A laboratory robot has its data and accessory sockets in a recess on its left side. The panel that holds them closes a window in the side frame from within.

Take the window's centre as datum:
- The window is 108 mm long and 77 mm high.
- The frame has four M3 threads at ±58 mm along and ±44 mm up. The screws are driven from inside.
- Toward the front, a sheet flange lies against the same frame face and ends 69 mm from the centre.
- Four round M12 sockets go in from outside, each with a 17 mm flange and a nut 18 mm across flats behind. Their cable plugs are 16 mm thick and are turned by hand.
- Pushing in a plug takes up to 50 N.

One per machine, 200 a year.

The panel is flat, so it needs only a laser: 3 mm steel DC01, cut to 128 x 100 mm with 3 mm corners, then painted.

That size overlaps the window by 10 mm at the ends and 11.5 mm above and below. It puts 6 mm of metal from each screw's centre to the edge, and stops 5 mm short of the flange at the front. The screw holes are 3.4 mm.

The four socket holes are 12.2 mm. They are staggered rather than set in a row: the closest two are 32.7 mm apart, which leaves 16.7 mm between plugs for fingers.

For a 50 N push I take a strip between the front and rear screws, the longer span, weakened by two socket holes: 50 x 116 / 4 / (75.6 x 3² / 6) = 13 MPa. DC01 yields at 140 MPa or more.

The part in CadQuery (millimetres):

```python
"""Left connector panel, in the frame's coordinates: the window's centre is at y = 311, z = 141.

x runs into the machine, y to the rear and z up.
"""

import cadquery as cq

SIDES = (-1, 1)
CLEAR = {2: 2.4, 2.5: 2.9, 3: 3.4, 4: 4.5, 5: 5.5, 6: 6.6}
FRAME_X = 446
PANEL_Y = 311
PANEL_Z = 141
PANEL_T = 3
PANEL_BOLTS = [(PANEL_Y + a * 58, PANEL_Z + b * 44) for a in SIDES for b in SIDES]
SOCKETS = [(334, 154), (287, 146), (326, 116), (274, 116)]

# Sketch coordinates are the frame's (y, z)
outer_face = cq.Workplane("YZ", origin=(-FRAME_X, 0, 0))

panel = (
    outer_face.center(PANEL_Y, PANEL_Z)
    .rect(128, 100)
    .extrude(PANEL_T)
    .edges("|X")
    .fillet(3)
)
bolt_holes = outer_face.pushPoints(PANEL_BOLTS).circle(CLEAR[3] / 2).extrude(PANEL_T)
socket_holes = outer_face.pushPoints(SOCKETS).circle(12.2 / 2).extrude(PANEL_T)

result = panel.cut(bolt_holes).cut(socket_holes)
```
